The sliding door of an array washer has a plastic block across its front, and we want a cover over it that the user can pull off without tools to reach the block's four screws.

From the centre of the cartridge's back, x rearward, y left, z up: the block's front face is at x −17.5, 54 wide from z −21 to 17, and 44 wide above that, up to z 21.5. Behind the block, from x −8 to 3, the cartridge's holder reaches up to z 17. The block holds two rubber bushes at y ±19, z 0, with a 3 mm bore, 6 deep and flush. The cartridge, 39 wide with a 1.2 mm flange on one side, drops in from above between x −8 and 0. The array behind the block's 14 mm square window must stay visible. The door slides 12 mm forward through an opening 55.2 wide, z −23 to 37. Buffer and bleach get on it. 1,200 a year.

Two pegs in the rubber bushes hold the cover, so one pull bares the screws. The pegs are 3.6 mm at the block's face and taper by 1° for the mould. In a 3 mm bore they grip along about 5 mm.

At 1,200 a year I mould it in PC-ABS with a 2 mm skin, pulled straight forward. It is 54 wide, like the block, with 0.6 mm each side in the opening. The front leans, from x −34 at the foot to −28 near the top, and the roof climbs rearward toward the cartridge.

There a notch 44.8 wide clears cartridge and flange and leaves at least 1.5 mm each side to lead them in; the core shuts it off, so no slide is needed. The 14 mm window has a frame that runs back toward the block and flares by 9° to the front, which lets the user see the array from an angle.

CAD program (CadQuery, mm):

```python
"""Door cover. It pulls off to the front, and bares the wash block's screws."""

import math
import cadquery as cq

WALL = 2.5  # the outer edges' radius is 0.2 more; the skin itself is 2 thick
MOULD_DRAFT = 1
DOOR_W = 54
CARTRIDGE_T = 8
CARTRIDGE_HALF = 19.5
CARTRIDGE_KEY = 1.2
HOLDER_X = (-CARTRIDGE_T, 3)
SLOT_HALF = CARTRIDGE_HALF + 0.2
LEAD_IN = 1.5
WASH_FRONT = -17.5
WINDOW = 14
COVER_PEGS, PEG_D, PEG_BUSH = [(-19, 0), (19, 0)], 3.6, (3, 7, 6)  # bore, outside and length of the rubber bushes that grip the cover's pegs


def door_cover_body(inset=0):
    side = cq.Workplane("XZ", origin=(0, 30, 0)).polyline([(12, -21.6), (-34, -20.8), (-27.8, 22), (12, 33.5)]).close()
    if inset:
        side = side.offset2D(-inset, "intersection")
    half = DOOR_W / 2 - inset
    top = (
        cq.Workplane("XY", origin=(0, 0, -30))
        .polyline([(12, half + 0.1), (-40, half - 0.45), (-40, 0.45 - half), (12, -half - 0.1)])
        .close()
        .extrude(70)
    )
    return side.extrude(60).intersect(top).edges("not >X").fillet(WALL + 0.2 - inset)


NOTCH_HALF, NOTCH_X = SLOT_HALF + CARTRIDGE_KEY + LEAD_IN, (3, HOLDER_X[0] - LEAD_IN)  # the notch ends 1.5 ahead of the cartridge
CARTRIDGE_NOTCH = (-NOTCH_HALF, NOTCH_HALF, 20, 45)
DOOR_COVER_RIM = [(WASH_FRONT, -30), (WASH_FRONT, 17.6), (2, 23), (2, 40)]


def window(front, back, margin=0):
    """The window's funnel, widening by 9 degrees toward the front."""
    grow = margin + (back - front) * math.tan(math.radians(9))
    size = WINDOW + 2 * grow
    outline = cq.Sketch().rect(size, size).vertices().fillet(1 + grow)
    return cq.Workplane("YZ", origin=(front, 0, 0)).placeSketch(outline).extrude(back - front, taper=9)


r, slope, root, tip = PEG_D / 2, math.tan(math.radians(MOULD_DRAFT)), -12.5, PEG_BUSH[2] - 0.5
peg = (
    cq.Workplane("XY")
    .polyline([(root, 0), (root, r - root * slope), (tip - 1, r - (tip - 1) * slope), (tip, r - 0.6), (tip, 0)])
    .close()
    .revolve(360, (0, 0), (1, 0))
)
rim = cq.Workplane("XZ", origin=(0, 30, 0)).polyline([*DOOR_COVER_RIM, (20, 40), (20, -30)]).close().extrude(60)

cover = (
    door_cover_body()
    .cut(door_cover_body(2))
    .union(window(-36, WASH_FRONT - 0.3, 1.6).intersect(door_cover_body(1)))
    .cut(rim)
    .cut(window(-37, WASH_FRONT))
)
for y, z in COVER_PEGS:
    cover = cover.union(peg.translate((WASH_FRONT, y, z)))

y0, y1, z0, z1 = CARTRIDGE_NOTCH
notch = (
    cq.Workplane("ZY", origin=(NOTCH_X[0], 0, 0))
    .center((z0 + z1) / 2, (y0 + y1) / 2)
    .rect(z1 - z0, y1 - y0)
    .extrude(NOTCH_X[0] - NOTCH_X[1], taper=MOULD_DRAFT)
)
cover = cover.cut(notch)

result = cover
```
